Design the motor's half of a jaw coupling that turns a sealed drum. Datum: z = 0 is the end of the gearmotor's shaft, z toward the motor.

The shaft is 12 across with a 4 mm key, 16 long, standing 1.5 proud from z 2 to 18. A rubber spider fills z 0 to 10: 62 across, 32 bore, six legs 10.3 wide, squeezed to 10 between the metal jaws. The drum's three jaws, 60 degree wedges out to 52 across with rounded noses 14 from the axis, stand on a flat face at z -2 and reach to z 8 between the legs. The drum can move 1.25 along the axis either way and runs out by up to 0.2, so the metal halves must never touch.

The motor's plate lies at z 20, with four screw heads up to z 15, between radii 15.7 and 24.3. Everything passes a 66 mm mouth.

Torque is 4 N m, 8 at peak, in both directions. The place is dry. We need 240 a year.

The key is the hardest-worked spot: 8,000 / 6 / (12 x 1.5) = 74 MPa, reversing. C45 steel takes that. The hub is turned, its jaws milled, the keyway broached, and the whole blackened.

Three jaws, 10 high and 53 across, have flanks parallel to the drum's, 10 apart, so each rubber leg is pressed between parallel faces. At peak each jaw pushes with 8,000 / 3 / 21 = 127 N. Their roots are rounded 3.5 into the 24 mm hub.

A 54 flange, 3 thick, backs jaws and spider. It ends at z 13, 2 clear of the screw heads, and its near face lies 2 from the drum's jaws, more than the 1.25 they can move. The hub goes on to z 18, 2 short of the plate, to cover the key.

An M3 set screw presses on the key. It sits in a gap between two jaws, where a driver can reach it before the spider goes on.

The model, in OpenSCAD:

```openscad
// Coupling. The driving hub of a jaw coupling, keyed to the gearmotor's shaft; z = 0 is set flush with the shaft's end

$fn = 180;
eps = 0.01;

LEAD_IN = 0.5;
GEARMOTOR_SHAFT = [12, 32];
KEY_W = 4;
KEYWAY_DEPTH = 1.8;
COUPLING_D = 24;
COUPLING_L = 18;
COUPLING_FLANGE = [54, 3];
COUPLING_JAW_D = 53;
COUPLING_SET_SCREW = [3, 4];
JAWS = 3;
JAW_H = 10;
JAW_GAP = 10;
JAW_CORNER = 2;
JAW_FILLET = 3.5;
SIDES = [1, -1];

r = COUPLING_D / 2;
bore = GEARMOTOR_SHAFT[0] / 2;
c = LEAD_IN;
flange_r = COUPLING_FLANGE[0] / 2;
high = JAW_H + COUPLING_FLANGE[1];

// The fillet between a jaw's flank and the hub: its centre, and where its radius across the flank meets the jaw's axis
flank = 90 / JAWS;
fillet_off = JAW_FILLET - JAW_GAP * sin(flank);
fillet_along = sqrt(pow(r + JAW_FILLET, 2) - pow(fillet_off, 2));
fillet_x = fillet_along * cos(flank) - fillet_off * sin(flank);
fillet_y = fillet_along * sin(flank) + fillet_off * cos(flank);
root_x = fillet_along / cos(flank);

// A wedge out to the jaws' diameter, with rounded corners
module jaw_outline(inset = 0) {
    d = COUPLING_JAW_D;
    offset(r = JAW_CORNER - inset)
        offset(delta = -JAW_CORNER)
            intersection() {
                polygon([
                    [JAW_GAP, 0],
                    for (s = [-1, 1]) [JAW_GAP + d, s * d * tan(flank)]
                ]);
                circle(d = d);
            }
}

// Fills the corners between a jaw and the hub
module jaw_root() {
    difference() {
        linear_extrude(JAW_H + eps)
            polygon([[0, 0], [fillet_x, -fillet_y], [root_x, 0], [fillet_x, fillet_y]]);
        for (s = SIDES)
            translate([fillet_x, s * fillet_y, -eps]) {
                cylinder(r = JAW_FILLET, h = JAW_H + 3 * eps);
                cylinder(r1 = JAW_FILLET + c + eps, r2 = JAW_FILLET, h = c + eps);
            }
    }
}

module jaw() {
    hull() {
        linear_extrude(c) jaw_outline(c);
        translate([0, 0, c]) linear_extrude(JAW_H - c + eps) jaw_outline();
    }
    jaw_root();
}

module hub() {
    rotate_extrude()
        polygon([
            [0, 0], [r - c, 0], [r, c], [r, JAW_H],
            [flange_r, JAW_H], [flange_r, high - c], [flange_r - c, high],
            [r, high], [r, COUPLING_L - c], [r - c, COUPLING_L], [0, COUPLING_L]
        ]);
}

module shaft_hole() {
    rotate_extrude()
        polygon([
            [0, -eps], [bore, -eps], [bore, COUPLING_L - 1],
            [bore + 1, COUPLING_L], [bore + 1, COUPLING_L + eps], [0, COUPLING_L + eps]
        ]);
    translate([0, -KEY_W / 2, -eps])
        cube([bore + KEYWAY_DEPTH, KEY_W, COUPLING_L + 2 * eps]);
}

difference() {
    union() {
        hub();
        for (k = [0 : JAWS - 1])
            rotate([0, 0, 180 / JAWS + k * 360 / JAWS]) jaw();
    }
    shaft_hole();
    translate([bore, 0, JAW_H / 2])
        rotate([0, 90, 0])
            cylinder(d = COUPLING_SET_SCREW[0], h = r - bore + eps);
}
```
